A pool robot hangs on a floating cable, and people will haul on it. Two of this piece, working as a pair, must pass that pull to the robot's front cover before it reaches the connector.

- Cable: 8 mm, soft round jacket, running straight up through the cover.
- Cover: a 23 mm hole filled by a rubber grommet, whose flat lower face is about 24 mm across. The pair bears on it from below. A slot 15 mm wide runs from the hole to the cover's front edge; a tail of the grommet fills it.
- Pull: 100 N along the cable, without slipping or cutting the jacket.
- The cable may twist by 10° each way, and the pair turns with it.
- Room: 24 mm to the left and right of the cable's axis. Behind it a wall stands 16 mm away; in front the grommet's tail comes within 17 mm and the casing's ledge within 20 mm.
- Fitted by hand after the cable's plug has gone through the hole, and removable for repair.
- Chlorinated water up to 30 °C.
- 120,000 pieces a year.

The pair has to grip a soft jacket and be too big for a 23 mm hole. I make one half that fits a copy of itself, so a single injection mould serves both. Acetal takes up little water and holds a screw thread. Free chlorine attacks it slowly, though, so a screwed-up pair is to be tested in dosed pool water before the grade is fixed.

Each half is 34 x 20 mm, so its ends reach 17 mm from the cable and cannot follow it through the hole. The pair must be fitted with its long side along the wall behind, because an end turned toward that wall would strike it. Set so, it also lies across the slot, and at 10° of twist its bosses reach 12.4 mm toward the wall, which is 16 mm away. The bore is 7.6 mm, and three ribs narrow it to 6.4 mm. They press 0.8 mm into the jacket on each side. Their crests are flat and 0.8 mm wide, so that they dent the jacket and do not cut it. Whether they hold 100 N is to be tested.

One end has a clearance hole in a 3 mm plate, the other a boss 10 mm high with a 3.2 mm pilot. A 4 x 12 thread-forming screw from each side therefore has about 9 mm in the boss. Low walls along both long edges stiffen the plate.

The part in build123d (millimetres):

```python
"""Cable clip. Two of these squeeze the cable under the grommet, and pass a pull on it to the front cover.
The cable runs along y, which points up in the robot; the two halves meet at z = 0."""

import math
from build123d import *

WALL = 2.5
DRAFT = 1
FINE_DRAFT = 0.6  # boss and pilot bore
BOSS = 10
SMALL_BOSS, SMALL_PILOT, SMALL_CLEAR = 8, 3.2, 4.5  # for 4 mm thread-forming screws, WN 1412
SIDES = (1, -1)
CABLE_D = 8
CABLE_CLIP_L = 20
CABLE_CLIP_SCREW = 10.5
CABLE_BORE, CABLE_BITE = 0.95 * CABLE_D, 0.8 * CABLE_D  # of the clip, and over its three ribs


def rise(length, angle=DRAFT):
    return abs(length) * math.tan(math.radians(angle))


def spaced(count, pitch):
    return [(k - (count - 1) / 2) * pitch for k in range(count)]


def rect(width, depth, at=(0, 0), radius=0):
    return [(at[0] + a * width / 2, at[1] + b * depth / 2, radius) for a, b in ((1, 1), (-1, 1), (-1, -1), (1, -1))]


def outline(corners, inset=0):
    """A closed wire through corners (x, y) or (x, y, radius), moved inward by inset."""
    points = [Vector(*c[:2]) for c in corners]
    hand = math.copysign(1, sum(a.cross(b).Z for a, b in zip(points, points[1:] + points[:1])))
    bends = []
    for k, corner in enumerate(corners):
        a, b = (points[k] - points[k - 1]).normalized(), (points[(k + 1) % len(points)] - points[k]).normalized()
        at = points[k] + Vector(-a.Y - b.Y, a.X + b.X) * (hand * inset / (1 + a.dot(b)))
        turn = math.atan2(a.cross(b).Z, a.dot(b))
        radius = corner[2] - inset * math.copysign(1, turn * hand) if corner[2:] and corner[2] else 0
        run = radius * math.tan(abs(turn) / 2)
        bends.append([at - a * run, at + (b - a).normalized() * radius * (1 / math.cos(turn / 2) - 1), at + b * run] if radius > 0.4 else [at])
    edges = []
    for bend, following in zip(bends, bends[1:] + bends[:1]):
        edges += [Edge.make_three_point_arc(*bend)] if len(bend) == 3 else []
        edges += [Edge.make_line(bend[-1], following[0])] if (bend[-1] - following[0]).length > 1e-6 else []
    return Wire(edges)


def prism(shape, z0, z1, draft=DRAFT, inset=0):
    solid = Solid.extrude(Face(shape if isinstance(shape, Wire) else outline(shape, inset)).translate((0, 0, z0)), (0, 0, z1 - z0))
    if not draft:
        return solid
    return solid.draft([f for f in solid.faces() if abs(f.normal_at().Z) < 0.5], Plane((0, 0, z0), z_dir=(0, 0, z1 - z0)), draft)


def cone(diameter, z0, z1, at=(0, 0), draft=FINE_DRAFT):
    plane = Plane((*at, z0), x_dir=(0.6, 0.8, 0), z_dir=(0, 0, z1 - z0))
    if not draft:
        return Solid.make_cylinder(diameter / 2, abs(z1 - z0), plane)
    return Solid.make_cone(diameter / 2, diameter / 2 - rise(z1 - z0, draft), abs(z1 - z0), plane)


def boss(tip, root, at=(0, 0), diameter=BOSS, draft=FINE_DRAFT):
    """A boss with its size at the tip."""
    return cone(diameter + 2 * rise(tip - root, draft), root, tip, at, draft)


def hole(diameter, z0, z1, at=(0, 0)):
    return cone(diameter, z0, z1, at, 0)


def turned(corners):
    """A section (radius, z) revolved about z."""
    return Solid.revolve(Plane((0, 0, 0), x_dir=(0.6, 0.8, 0), z_dir=(0.8, -0.6, 0)) * Face(outline(corners)), 360, Axis.Z)


def cut(*shapes):
    add(list(shapes), mode=Mode.SUBTRACT)


def trim(shape):
    add(shape, mode=Mode.INTERSECT)


def cable_jaw():
    """The clip's bore, with the ribs that bite into the jacket."""
    ribs = [corner for z in spaced(3, 6) for corner in ((CABLE_BORE / 2, z - 1.2), (CABLE_BITE / 2, z - 0.4), (CABLE_BITE / 2, z + 0.4), (CABLE_BORE / 2, z + 1.2))]
    return Plane.XZ * turned([(0, -CABLE_CLIP_L), (CABLE_BORE / 2, -CABLE_CLIP_L), *ribs, (CABLE_BORE / 2, CABLE_CLIP_L), (0, CABLE_CLIP_L)])


plan = rect(2 * CABLE_CLIP_SCREW + 13, CABLE_CLIP_L, radius=3)
with BuildPart() as clip:
    add([Plane.XZ * hole(CABLE_BORE + 2 * WALL, -CABLE_CLIP_L, CABLE_CLIP_L), prism(rect(50, 30), 0, 3, 0)])
    add([prism(rect(50, 4, (0, s * CABLE_CLIP_L / 2)), 1, 6) for s in SIDES])
    trim(prism(plan, 0, 10))
    add(boss(10, 1, (CABLE_CLIP_SCREW, 0), SMALL_BOSS))
    cut(cable_jaw(), cone(SMALL_PILOT, 0, 10, (CABLE_CLIP_SCREW, 0)), hole(SMALL_CLEAR, 0, 3, (-CABLE_CLIP_SCREW, 0)))

result = clip.part
```
